- Closes one end of a servo motor's rotor, and gives the balancer metal to remove.
- Shaft seat: 30.05 across. The plate must stay tight on it up to about 100 °C and 6,000 rpm.
- On one face it meets the steel core and the ends of ten strong magnets, which reach 58 across. It must not short-circuit their field.
- Round it stands a fixed bore of 60.
- On the other face, fixed parts begin 4.5 mm from the core.
- 6,000 a year, two to a motor.

The magnets call for a non-magnetic metal, and the balancer for one that drills cleanly. Free-cutting brass C360 is both, and a plain ring can be turned and parted straight from bar.

It is 58 mm across, level with the magnets, which leaves 1 mm all round to the fixed bore. At 3 mm thick it keeps 1.5 mm from the fixed parts beside it. That thickness is enough to correct with: a flat-bottomed 5 mm hole 2 mm deep takes out 0.33 g, or 8 g mm at a radius of 24. It needs an end mill: the point of a common 118° drill would reach 1.5 mm deeper, through the plate and into the core.

The bore is 30.00, so the press fit is 0.05 mm. Brass outgrows a stainless shaft by less than 0.01 mm over 80 K, and most of the grip remains. Both edges of the outer face are chamfered by 0.5 mm.

CAD program (CadQuery, mm):

```python
"""Balance plate."""

import cadquery as cq

LEAD_IN = 0.5
CORE_SEAT = 30
MAGNET_D = 58
PLATE_T = 3


plate = (
    cq.Workplane("XY")
    .circle(MAGNET_D / 2)
    .circle(CORE_SEAT / 2)
    .extrude(PLATE_T)
    .faces(">Z")
    .edges()
    .chamfer(LEAD_IN)
)

result = plate
```
